We need 1,500 plates a year to hold a stepper motor on the end of a slide's base, in line with its screw.

Datum: the base's underside, centre plane and end face. On that face are tapped M4 holes at ±16.5, height 10.5, and 3 mm dowels standing out 3.5 at ±10, height 9.5. The shaft's axis is at height 43.

The motor is a NEMA 23: 56.4 square, pilot 38.1 x 1.6, four clearance holes on a 47.14 square in a 5 mm flange, shaft 6.35 x 25. The shaft must enter a coupling hub that starts 1.5 inside the base's end face, by at least 13. Some users will try a NEMA 17 motor, with M3 threads on a 31 square.

Loads are 0.9 N m of torque and a 0.7 kg motor, overhung. Stay within 65 wide and 80 high, and clear of the machine plate. Dry indoor air.

Shaft length limits the thickness: 25 − 1.5 − 10 leaves 13.5 mm in the hub, so the plate is 10 mm thick. That also gives the motor's M4 x 14 screws 9 mm of thread behind the 5 mm flange. The loads are small for such a plate.

It is milled from 6061-T6 flat bar, 56 mm wide with its top at 71 mm, about the motor's outline. Pilot bore, motor holes and dowel holes are cut in one set-up, because together they set the shaft's position over the base. The pilot bore is 38.2 mm and 2 mm deep; the dowel holes are 3.03 mm, a slip fit.

The base screws' heads sink 4.2 mm into the motor side. Their counterbores end at height 14.2, just below the motor's underside at 14.8. A 24 mm opening passes the shaft. Four counterbored holes take the NEMA 17 motor, which they hold but don't centre. The plate is black anodised.

CAD program (FreeCAD, mm):

```python
"""Motor plate. Origin: on the floor, under the middle of the face on the base."""

import FreeCAD as App
import Part
from FreeCAD import Vector

AXIS_Z = 43  # screw and motor above the floor
PLATE_LIFT = 0.3  # the motor plate stays clear of the machine plate, so that the base alone is bolted down on it
EDGE = 0.3  # edge break and lead-in
CLEARANCE = {3: 3.4, 4: 4.5}
COUNTERBORE = {3: 6.5, 4: 7.4}
HEAD_SINK = 4.2  # depth of the counterbores
DOWEL_PITCH = 20
DOWEL_Z = 9.5
DOWEL_SLIP = 3.03
PORT_PITCH, PORT_Z = 33, 10.5  # screw ports
MOUNT_W, MOUNT_H, MOUNT_T, MOUNT_R = 56, 71, 10, 3
MOUNT_OPENING = 24
NEMA23_PITCH = 47.14
PILOT_BORE, PILOT_DEEP = 38.2, 2
NEMA17_PITCH = 31


def pair(pitch, v=0):
    return [(-pitch / 2, v), (pitch / 2, v)]


def four(pitch):
    return pair(pitch, -pitch / 2) + pair(pitch, pitch / 2)


def motor_side(x, z=0):
    """A face across the axis that looks toward the motor."""
    turn = App.Rotation(Vector(0, 1, 0), Vector(0, 0, 1), Vector(1, 0, 0), "ZXY")
    return App.Placement(Vector(x, 0, z), turn)


def idle_side(x, z=0):
    """A face across the axis that looks toward the base."""
    turn = App.Rotation(Vector(0, -1, 0), Vector(0, 0, 1), Vector(-1, 0, 0), "ZXY")
    return App.Placement(Vector(x, 0, z), turn)


def stepped_hole(*steps, lead_in=EDGE):
    """A hole down from z = 0 in steps of (diameter, depth), with a chamfered mouth."""
    down = Vector(0, 0, -1)
    r = steps[0][0] / 2
    parts, top = [], lead_in
    if lead_in:
        parts.append(Part.makeCone(r + lead_in, r, lead_in, Vector(0, 0, 0), down))
    for d, depth in steps:
        parts.append(Part.makeCylinder(d / 2, depth - top, Vector(0, 0, -top), down))
        top = depth
    return parts[0].multiFuse(parts[1:])


def drill(shape, side, hole, points=((0, 0),)):
    """Cut the hole into a side of the shape at each of the points."""
    for u, v in points:
        place = side * App.Placement(Vector(u, v, 0), App.Rotation())
        shape = shape.cut(hole.transformed(place.toMatrix()))
    return shape


plate = Part.makeBox(MOUNT_T, MOUNT_W, MOUNT_H - PLATE_LIFT, Vector(0, -MOUNT_W / 2, PLATE_LIFT))
corners = [e for e in plate.Edges if abs(e.Length - MOUNT_T) < 1e-6]
plate = plate.makeFillet(MOUNT_R, corners)
rims = [e for e in plate.Edges if abs(e.CenterOfMass.x - MOUNT_T / 2) > MOUNT_T / 4]
plate = plate.makeChamfer(EDGE, rims)

# NEMA 23 face
motor_face = motor_side(MOUNT_T, AXIS_Z)
plate = drill(plate, motor_face, stepped_hole((PILOT_BORE, PILOT_DEEP)))
plate = drill(plate, motor_face, stepped_hole((4, MOUNT_T)), four(NEMA23_PITCH))

port = stepped_hole((COUNTERBORE[4], HEAD_SINK), (CLEARANCE[4], MOUNT_T), lead_in=0)
plate = drill(plate, motor_side(MOUNT_T, PORT_Z), port, pair(PORT_PITCH))

base_face = idle_side(0, AXIS_Z)
plate = drill(plate, base_face, stepped_hole((MOUNT_OPENING, MOUNT_T)))
# spare holes for a NEMA 17 motor
spare = stepped_hole((COUNTERBORE[3], HEAD_SINK), (CLEARANCE[3], MOUNT_T), lead_in=0)
plate = drill(plate, base_face, spare, four(NEMA17_PITCH))

plate = drill(plate, idle_side(0, DOWEL_Z), stepped_hole((DOWEL_SLIP, MOUNT_T)), pair(DOWEL_PITCH))

result = plate.removeSplitter()
Part.show(result)
```
